Design the axle for one wheel of a toy robot that children push along a desk.

- The wheel is a stack of four discs, 12 mm wide in all and centred on the axle. It must turn with the axle.
- A plate stands on each side, from 6.5 to 9.5 mm from the middle, with a round bore of 5.5 mm. The axle turns in both bores.
- Outside each plate sits a hub, 3 mm thick, which keeps the axle in place. It should run 0.3 mm clear of the plate and end flush with the axle.
- The openings in discs and hubs will be cut to suit the axle. Both have to hold without glue.
- Load: 13 N on the wheel, half at each bore.
- Slow turning by hand, indoors, with dust.
- 20,000 pieces a year.

A turned steel pin would run more smoothly, but discs and hubs would slip on a round shaft without glue. A flat bar of 3 mm plywood, cut by laser, drives both through plain slots.

The middle is 12 mm long and 5.5 mm wide, to carry the four discs. Its 6.3 mm diagonal can't enter the bores. The ends are 4 mm wide, with a 5 mm diagonal that turns freely in 5.5 mm.

The length is 25.6 mm: the 12 mm stack and, on each side, 0.5 mm of play, a 3 mm plate, a 0.3 mm gap and a flush 3 mm hub. The hubs meet the plates before the discs do, which have 0.5 mm, so the wheel doesn't rub.

Bending is slight: 6.5 N x 2 mm on a section of 6 mm³ gives 2.2 MPa. The rectangular ends make the load rise and fall by about 0.14 mm as they roll, which is acceptable in a toy. All corners have a 0.3 mm lead-in.

The part in CadQuery (millimetres):

```python
"""Axle. Its slim ends turn in the foot plates; each hub is pressed on until it is flush."""

import cadquery as cq

T = 3  # slots and stacks follow the sheet, as measured for each batch
LEAD_IN = 0.3
DISCS = 4
WHEEL_PLAY, HUB_PLAY = 0.5, 0.3
FOOT_PLATE_X = DISCS * T / 2 + WHEEL_PLAY + T / 2  # from the foot's middle
HUB_X = FOOT_PLATE_X + T + HUB_PLAY
AXLE_END_W = 4
AXLE_W = 5.5  # under the wheel's discs


def tongue(length, width):
    """A tab along x, with a lead-in at each corner."""
    return (
        cq.Workplane("XY")
        .rect(length, width)
        .extrude(T)
        .edges("|Z")
        .chamfer(LEAD_IN)
    )


result = tongue(2 * HUB_X + T, AXLE_END_W).union(tongue(DISCS * T, AXLE_W))
```
